- Four of these hang an upright vacuum chamber in a hole in a steel plate.
- Datum: chamber axis, and the plate's top. The shell is 304L, 370 mm across. The lugs are spaced 90° apart and rest on the plate, whose hole is 376 mm across.
- The plate can be tapped M8 at 203 mm from the axis, measured along each lug's centre line.
- Under two of the lugs the plate has a round cut-out of 59 mm radius, centred 150 mm from the axis on the lug's centre line.
- One lug also takes an earthing stud with a 12 mm foot, on its centre line at 203 mm.
- Load: at most 550 kg, borne by two opposite lugs if the plate is uneven, so 2.7 kN each.
- The chamber is baked at 150 °C while the plate stays cool.
- 40 a year.

The plate's cut-outs decide where the bolts go. At 42 mm either side of the centre line, a tapped M8 hole keeps 4.5 mm of metal to the cut-out. At 30 mm it would break into it. The lug is therefore 106 mm wide and bridges the gap.

It is 8 mm thick. Taking the load at the bolts, 23 mm from the shell, 2.7 kN × 23 / (106 × 8² / 6) gives 55 MPa, about two fifths of the 130 MPa at which 304L yields at 150 °C. The same steel as the shell makes a simple weld.

The inner edge is cut to the shell's 185 mm radius, so the weld has no gap to fill. The outer edge, at 214 mm, leaves room for the earthing stud. A flat part like this is quickest to laser-cut, with the holes drilled.

In the bake the chamber grows by 203 × 17 × 10⁻⁶ × 130 = 0.45 mm at the bolts. Holes of 9 mm would give an M8 bolt 0.5 mm each way, which leaves only 0.05 mm for errors of place. Lugs welded to a shell cannot be set so closely, so such holes could bind on the bolts and strain the shell. The holes are therefore 10 mm, with a washer under each bolt's head; that leaves 0.55 mm, which lugs welded in a jig can keep to. The bolts are eased before a bake, so that the lugs can slide.

CAD program (OpenSCAD, mm):

```openscad
// Chamber lug.

$fn = 96;

LUG_R = 214;
LUG_BOLT_R = 203;
LUG_BOLTS = 84;
LUG_W = 106;
LUG_T = 8;
SHELL_R = 185;

// a rectangle with round corners, centred on the origin
module rounded_rectangle(length, width, radius) {
    offset(r = radius)
        square([length - 2 * radius, width - 2 * radius], center = true);
}

module chamber_lug() {
    linear_extrude(LUG_T)
        difference() {
            translate([LUG_R / 2, 0])
                rounded_rectangle(LUG_R, LUG_W, 6);
            circle(r = SHELL_R, $fn = 720);
            for (side = [-1, 1])
                translate([LUG_BOLT_R, side * LUG_BOLTS / 2])
                    circle(d = 10);  // 1 mm of play each way for M8, as the lug slides in the bake
        }
}

chamber_lug();
```
